Behind a robot's smoked visor we need a black backing that shows only two eyes and also holds the visor on. Datum: desk centre, z up, face to −y, mm.

Head skin: 93.5 wide, 77.5 deep, z 38.5 to 119, widest z 73; cubic quarters, handles 0.635 (crown 0.665). The visor's back is 1.2 under it, plus 0.05 film; the shell's sunk face is 2.45 under it. Edge on plane y −20, thrown from (0, 20, 81), mirrored: (0,133) (13.5,131.5) (27.5,126) (37.5,118.5) (44,108.5) (44.3,99) (40,89) (36.6,79) (37.2,69) (34.5,60) (26,53.8) (16.5,57.3) (8,62.7) (0,65.2).

Shell cups, 4.6 across, floors at y −23.4, stand at (x, z) (0, 71) and (0, 98); 2 mm screws come through them to y −28.2. Lens arcs, 2.0 wide, upper and lower, follow 13.9 circles round (±21.3, 84.5). 100,000 a year.

The space between film and shell is 1.2 mm. I fill it with a 1.0 mm plate that follows the head's curve and keeps 0.2 mm free behind, so that the bosses seat before the plate meets the shell's face. Mask and shell can each stray by 0.1 mm, 0.2 mm together: a 1.1 mm plate would leave 0.1 mm too little, and could then rock on the face.

Black ABS blocks the light, and injection moulding forms the eyes in the same shot: two arcs each, 2.45 mm wide. That clears the lens by about 0.2 mm a side and needs no printing.

The visor must stay free of bosses, so they stand here, where a sink mark is covered. Two bosses, 4.2 mm across, reach back to the floors of the shell's cups. The screws reach 4.8 mm into them. Their 1.6 mm pilot holes run to 0.3 mm behind the plate, which avoids a thick root.

The edge is 0.993 of the opening's size, for a gap of about 0.15 to 0.3 mm. A flat at z = 51.8 mm takes the gate.

The part in FreeCAD (millimetres):

```python
"""Eye mask. The black backing of the visor: it has the eyes' arcs as windows, and carries the bosses."""

import math
import FreeCAD as App
import Part
from FreeCAD import Vector

WALL = 1.8
DRAFT = 0.6
SLOPE = math.tan(math.radians(DRAFT))
PLAY = 0.15  # mouldings stray by 0.1
PILOT_D = 1.6
LEAD = 0.4  # chamfer on what goes in first
HEAD_W, HEAD_D = 93.5, 77.5
HEAD_TOP, HEAD_BELLY, HEAD_BOTTOM = 119, 73, 38.5
HEAD_FULL, CROWN_FULL = 0.635, 0.665
VISOR_APEX, VISOR_PLANE = (0, 20, 81), -20
VISOR_EDGE = [(0, 133), (13.5, 131.5), (27.5, 126), (37.5, 118.5), (44, 108.5), (44.3, 99), (40, 89), (36.6, 79),
              (37.2, 69), (34.5, 60), (26, 53.8), (16.5, 57.3), (8, 62.7), (0, 65.2)]
VISOR_T = 1.2
GLUE_T = 0.05
MASK_T = 1.0  # leaves 0.2 free behind, since mask and shell can each stray by 0.1
VISOR_FIT = 0.993
MASK_LAND_Z = 51.8
MASK_DEPTH = VISOR_T + GLUE_T
EYE_X, EYE_Z, EYE_D, EYE_LINE, EYE_GAP = 21.3, 84.5, 16.2, 2.3, 1.5
EYES = [(-EYE_X, EYE_Z), (EYE_X, EYE_Z)]
VISOR_SCREWS = [(0, EYE_Z - 13.5), (0, EYE_Z + 13.5)]
MASK_BOSS_D = 4.2
LENS_Y = -23
LENS_T = 1.4
BAFFLE_Y = LENS_Y + LENS_T
Y = Vector(0, 1, 0)


def quarter(a, b, full):
    return [(0, b), (full * a, b), (a, full * b), (a, 0)]


def head_heights(depth):
    return (HEAD_TOP - depth - HEAD_BELLY, CROWN_FULL), (HEAD_BOTTOM + depth - HEAD_BELLY, HEAD_FULL)


def head_outline(depth):
    """The head's section on its seam, depth under the skin."""
    edges = []
    for high, full in head_heights(depth):
        for hand in (-1, 1):
            curve = Part.BezierCurve()
            curve.setPoles([Vector(x, 0, HEAD_BELLY + z) for x, z in quarter(hand * (HEAD_W / 2 - depth), high, full)])
            edges.append(curve.toShape())
    return Part.Face(Part.Wire(edges))


def dome(depth, side):
    """Half of the head, depth under the skin, in four smooth patches: side -1 is the front, 1 the back."""
    half_w, half_d, patches = HEAD_W / 2 - depth, HEAD_D / 2 - depth, []
    for high, full in head_heights(depth):
        section = list(zip(quarter(high, side * half_d, HEAD_FULL), (HEAD_FULL, HEAD_FULL, full, full)))
        for hand in (-1, 1):
            surface = Part.BezierSurface()
            surface.increase(3, 3)
            for i, ((z, y), k) in enumerate(section, 1):
                for j, (u, s) in enumerate(quarter(1, 1, k), 1):
                    surface.setPole(i, j, Vector(hand * half_w * u, y * s, HEAD_BELLY + z * s))
            patches.append(surface.toShape())
    skin = Part.makeCompound(patches + [head_outline(depth)])
    skin.sewShape()
    return Part.makeSolid(skin)


def skin_y(x, z, depth, side):
    """Where a line along y meets the head, depth under the skin."""
    line = Part.makeLine(Vector(x + 0.01, -HEAD_D, z), Vector(x + 0.01, HEAD_D, z))
    return side * max(abs(v.Y) for v in dome(depth, side).common(line).Vertexes)


def visor_cone(size):
    """The rays through the visor's edge, drawn at a share of its size."""
    apex, points = Vector(*VISOR_APEX), VISOR_EDGE + [(-x, z) for x, z in VISOR_EDGE[-2:0:-1]]
    rays = [Vector(x * size, VISOR_PLANE - apex.y, (z - apex.z) * size) for x, z in points[8:] + points[:8]]
    wires = []
    for t in (0.52, 1.6):
        spline = Part.BSplineCurve()
        spline.interpolate(Points=[apex + ray * t for ray in rays], PeriodicFlag=True)
        wires.append(Part.Wire([spline.toShape()]))
    return Part.makeLoft(wires, True, True)


def eye_arcs(width, y, length):
    """Both eyes: an upper and a lower arc each, with round ends, cut from y towards the front."""
    r = (EYE_D - EYE_LINE) / 2
    start = math.asin((EYE_GAP + EYE_LINE) / 2 / r)
    arcs = []
    for x, z in EYES:
        for turn in (0, math.pi):
            a, b = turn + start, turn + math.pi - start
            middle = (a + b) / 2

            def at(radius, angle, along=0):
                return Vector(x + radius * math.cos(angle) - along * math.sin(angle), y,
                              z + radius * math.sin(angle) + along * math.cos(angle))

            outer, inner = r + width / 2, r - width / 2
            edges = [
                Part.Arc(at(outer, a), at(outer, middle), at(outer, b)).toShape(),
                Part.Arc(at(outer, b), at(r, b, width / 2), at(inner, b)).toShape(),
                Part.Arc(at(inner, b), at(inner, middle), at(inner, a)).toShape(),
                Part.Arc(at(inner, a), at(r, a, -width / 2), at(outer, a)).toShape(),
            ]
            arcs.append(Part.Face(Part.Wire(edges)).extrude(Y * -length))
    return arcs


def boss(tip, way, d, length, slope=SLOPE):
    """A boss or a cored hole: d across at its tip, widening by the draft along way."""
    return Part.makeCone(d / 2, d / 2 + slope * length, length, tip, way)


def pilot(mouth, way, depth, d=PILOT_D):
    """A cored hole for a tapping screw."""
    return Part.makeCone(d / 2, d / 2 - SLOPE * depth, depth, mouth, way)


def led_in(solid, y, lead=LEAD):
    """A boss with a chamfer round its end at y."""
    return solid.makeChamfer(lead, [e for e in solid.Edges if abs(e.CenterOfMass.y - y) < 1e-4])


def face_plate(depth, land):
    """What lies within the visor's edge, from a depth under the skin inward."""
    below = Part.makeBox(HEAD_W, HEAD_D, land, Vector(-HEAD_W / 2, -HEAD_D / 2, 0))
    return dome(depth, -1).common(visor_cone(VISOR_FIT)).cut(below)


back, tip = MASK_DEPTH + MASK_T, BAFFLE_Y - WALL
hollow = dome(back, -1)
for x, z in VISOR_SCREWS:
    hollow = hollow.cut(led_in(boss(Vector(x, tip, z), Y * -1, MASK_BOSS_D, 17), tip))

mask = face_plate(MASK_DEPTH, MASK_LAND_Z).cut(hollow)
for x, z in VISOR_SCREWS:
    mask = mask.cut(pilot(Vector(x, tip, z), Y * -1, tip - skin_y(x, z, back + 0.3, -1)))
for arc in eye_arcs(EYE_LINE + PLAY, LENS_Y, 20):
    mask = mask.cut(arc)

result = mask
Part.show(result)
```
